Please design the pinion that steers a driverless forklift's drive unit, 200 a year.

It turns a wheel of 120 teeth, module 3, 20 degrees, with 25 mm of face, and must give a 6:1 reduction at 210 mm between centres. The wheel's teeth are thinned by 0.15 mm for backlash.

It sits on the downward shaft of a planetary gearbox: 22 mm diameter, 31 mm long below a 30 mm shoulder, with a 6 mm key standing 13.5 mm from the axis. Measured down from that shoulder, the wheel's teeth lie from 4 to 29 mm. The shaft's end takes an M8 screw with a 32 mm washer.

Torque is 55 N m, and 108 at peak, in both directions, at up to 60 rpm. The teeth are greased but open to floor dust.

Six to one against 120 teeth means 20 teeth, a 60 mm pitch circle. The peak torque puts 108 / 0.03 = 3.6 kN on a tooth. Over the 25 mm that mesh, that bends the root with 3,600 / (25 x 3 x 0.32) = 150 MPa. 42CrMo4, bought quenched and tempered, takes this without hardening after cutting.

The blank is turned, the keyway broached and the teeth hobbed. It is 32 mm long, so the teeth reach 4 mm past the wheel above and 3 below, and small errors in height don't matter. It is also 1 mm longer than the shaft, so the end washer clamps the pinion and not the shaft.

The keyway reaches 13.8 mm from the axis, which leaves 12 mm of steel below the tooth roots. The teeth are thinned by 0.15 mm like the wheel's. A 1 mm chamfer at the upper end leads the shaft in.

The part in CadQuery (millimetres):

```python
"""Steering pinion, drawn upward from its lower end; the gearbox shaft's shoulder bears on its top, at z = 32."""

import math
import cadquery as cq


def cos(angle):
    return math.cos(math.radians(angle))


def tan(angle):
    return math.tan(math.radians(angle))


MODULE = 3
PINION_TEETH = 20
BACKLASH = 0.15
PINION_T = 32
PINION_BORE = 22
KEY_W = 6
KEY_TOP = 13.8


def gear_profile(teeth):
    """Involute teeth, 20 degrees, one of them on +x."""
    pitch = MODULE * teeth / 2
    base, root, tip = pitch * cos(20), pitch - 1.25 * MODULE, pitch + MODULE

    def flank(radius, centre, side):
        pressure = math.acos(min(base / radius, 1))
        half = (math.pi * MODULE / 2 - BACKLASH) / (2 * pitch) + tan(20) - math.radians(20) - math.tan(pressure) + pressure
        angle = math.radians(centre) + side * half
        return (radius * math.cos(angle), radius * math.sin(angle))

    start = max(base, root)
    middle = (start + tip) / 2 - 0.5
    profile = cq.Workplane("XY").moveTo(*flank(root, 0, -1))
    for k in range(teeth):
        centre = 360 * k / teeth
        if k > 0:
            profile = profile.lineTo(*flank(root, centre, -1))
        if start > root:
            profile = profile.lineTo(*flank(start, centre, -1))
        profile = (
            profile.threePointArc(flank(middle, centre, -1), flank(tip, centre, -1))
            .lineTo(*flank(tip, centre, 1))
            .threePointArc(flank(middle, centre, 1), flank(start, centre, 1))
        )
        if start > root:
            profile = profile.lineTo(*flank(root, centre, 1))
    return profile.close()


def make_steering_pinion():
    bore = (
        cq.Workplane("XZ")
        .polyline([
            (0, 0),
            (PINION_BORE / 2, 0),
            (PINION_BORE / 2, PINION_T - 1),
            (PINION_BORE / 2 + 1, PINION_T),
            (0, PINION_T),
        ])
        .close()
        .revolve(360, (0, 0, 0), (0, 1, 0))
    )
    keyway = cq.Workplane("XY").box(KEY_TOP, KEY_W, PINION_T, centered=(False, True, False))
    return gear_profile(PINION_TEETH).extrude(PINION_T).cut(bore).cut(keyway)


result = make_steering_pinion()
```
